The floor closes the underside of a robot's motor hood and carries its cable junction. Zero is the forearm's axis, at the casting's underside; x runs rearward, y to the far side. A round neck of radius 148 mm passes through. M6 threads face down at (−80, 180), (30, 196) and (160, 110).

The hood's inside faces are x = −101 and y = 303, with a bevel from (−101, 214) to (−19, 303); it is screwed on with M5 at x = 100 and 235, 23 mm up. A rear panel is welded on at x = 260, and leans rearward by 38°. Beside the casting, at y = 0, a gap is open from the neck rearward; it is 85 mm high at x = 250, and ends at x = 357, 125 mm up, where the panel reaches the casting's outline. Cables enter by a grommet for a 50 mm hole at (214, 75). A 0.4 kg junction block takes M4 at (35, 231) and (115, 285). Splashes; 300 yearly.

The floor hangs on three screws, so I use 3.04 mm DC01, stiffer than a hood sheet needs. It is laser-cut, bent twice and powder-coated after the rear panel is welded on.

The blank becomes a channel about 361 mm long and 303 mm wide. The far flange stands 43 mm high and takes the hood's M5 screws. The near one closes the gap beside the casting: it starts at x = 155, 7 mm from the neck, and runs on along the rear panel to x = 360, 129 mm up, which is 100 mm beyond the channel's floor. Its top edge slants, and laps the casting by 16 mm at x = 250. If it stood only from x = 200 to 260, the hood would be open to splashes ahead of it and behind it. The far flange starts at x = −15, just behind the hood's bevel; if it started at x = 70, a slot 14 mm wide would stay open along the hood's far side, from the bevel to there.

A round cut of radius 151 mm clears the neck by 3 mm, and a slanted cut follows the hood's bevel up to the far flange, where a corner of 7 mm by 3 mm stays open. Another cut ends both flanges along the rear panel, where they are welded to it.

The sheet is too thin for good threads, so the M4 and M5 points are holes for clinch nuts. Three 6.6 mm holes take the M6 screws from below, and the 50 mm hole takes the grommet.

The model, in CadQuery:

```python
"""Elbow box floor. The finished piece's x is the brief's y, its y is the height, with the casting's underside at 355, and its z is the brief's x plus 101; the notches are drawn in the brief's own x and y, and the one along the rear panel in x and height."""

import math
import cadquery as cq

CLEARANCE = {6: 6.6}
CLINCH_NUT = {4: 5.4, 5: 6.4}  # hole

THIN = 1.9
STOUT = 3.04
ELBOW_BOX_BOTTOM = 355
ELBOW_R = 148

FLOOR_X = -101
FLOOR_UNDER, FLOOR_FAR = ELBOW_BOX_BOTTOM - STOUT, 305 - THIN
FLOOR_END = 262 - STOUT * 132 / math.hypot(103, 132)  # the flanges run on from here, along the rear panel
RADIUS = math.ceil(1.3 * STOUT)

# Sheet bent along z
floor = (
    cq.Workplane("XY")
    .polyline([
        (0, 486), (0, FLOOR_UNDER), (FLOOR_FAR, FLOOR_UNDER), (FLOOR_FAR, 395),
        (FLOOR_FAR - STOUT, 395), (FLOOR_FAR - STOUT, ELBOW_BOX_BOTTOM),
        (STOUT, ELBOW_BOX_BOTTOM), (STOUT, 486),
    ])
    .close()
    .extrude(362 - FLOOR_X)
    .edges("|Z").filter(lambda e: abs(e.Center().y - ELBOW_BOX_BOTTOM) < 0.01).fillet(RADIUS)
    .edges("|Z and <Y").fillet(RADIUS + STOUT)
)

below = cq.Workplane("ZX", origin=(0, 340, -FLOOR_X))  # points are the brief's (x, y)
beside = cq.Workplane(cq.Plane(origin=(310, 0, -FLOOR_X), xDir=(0, 0, 1), normal=(-1, 0, 0)))  # points are (x, height)

notches = [
    below.circle(ELBOW_R + 3).extrude(30),
    below.moveTo(17.5, 3).rect(275, 26).extrude(150),
    below.polyline([(-120, 193), (-21, 300), (-15, 300), (-15, 320), (-120, 320)]).close().extrude(120),
    # behind the rear panel's inner face, and over the near flange
    beside.polyline([
        (FLOOR_END, 340), (400, 340), (400, 500), (150, 500), (150, 430), (360, 484), (FLOOR_END, 356),
    ]).close().extrude(320),
]

holes = [
    below.pushPoints([(-80, 180), (30, 196), (160, 110)]).circle(CLEARANCE[6] / 2).extrude(30),  # floor bolts
    below.pushPoints([(214, 75)]).circle(25).extrude(30),  # grommet
    below.pushPoints([(35, 231), (115, 285)]).circle(CLINCH_NUT[4] / 2).extrude(30),  # junction
    beside.pushPoints([(100, 378), (235, 378)]).circle(CLINCH_NUT[5] / 2).extrude(20),  # far flange
]

for cutter in notches + holes:
    floor = floor.cut(cutter)

result = floor
```
